The small gear shaft in a robot's wrist drive runs in two angular-contact bearings, 12 × 32 × 10 mm. Their outer rings sit against two shoulders in an aluminium block, 46 mm apart and facing away from each other. I need the part that goes between the inner rings and sets the bearings' preload.

The shaft is 12 mm in diameter. The hole through the block between the bearings is 18 mm, and the part turns in it at up to about 2,000 rpm. An M4 screw at the shaft's end clamps the stack with up to 7 kN. The shoulders' spacing varies from block to block, and preload must still come out right. Plan for 2,000 a year.

Clamping draws the inner rings together, so this part's length against the 46 mm between the shoulders decides the preload: a shorter one gives more. It is a plain sleeve, 46 mm long, turned and drilled from C45. Pieces are sorted by length and matched to their blocks, which avoids holding both parts to a very fine tolerance.

The bore is 12.1 mm, loose enough to slide on the shaft and let the end faces seat squarely. The outside is 16 mm, which bears on the inner rings and leaves 1 mm all round in the 18 mm hole.

The section is π/4 × (16² - 12.1²) = 86 mm², so 7 kN gives about 81 MPa. The steel stays elastic and the preload does not settle. The sleeve does shorten under that clamp, by 81 / 210,000 × 46 = 0.018 mm, and this adds preload as a shorter piece would. So the screw is tightened to a set torque, and for 7 kN each block gets a sleeve 0.018 mm longer than the clamped length it needs. Edges are broken by only 0.3 mm, to keep the end faces wide.

CAD program (FreeCAD, mm):

```python
"""J5 spacer."""

import FreeCAD as App
import Part
from FreeCAD import Vector

B7201 = (12, 32, 10)
BLOCK_X = (322, 388)

length = BLOCK_X[1] - BLOCK_X[0] - 2 * B7201[2]

# sorted by length to its block, it sets the preload of the pinion's bearings
spacer = Part.makeCylinder((B7201[0] + 4) / 2, length)
spacer = spacer.cut(Part.makeCylinder((B7201[0] + 0.1) / 2, length))

# square edges are chamfered
edges = [e for e in spacer.Edges if isinstance(e.Curve, Part.Circle)]
spacer = spacer.makeChamfer(0.3, edges)

result = spacer
Part.show(result)
```
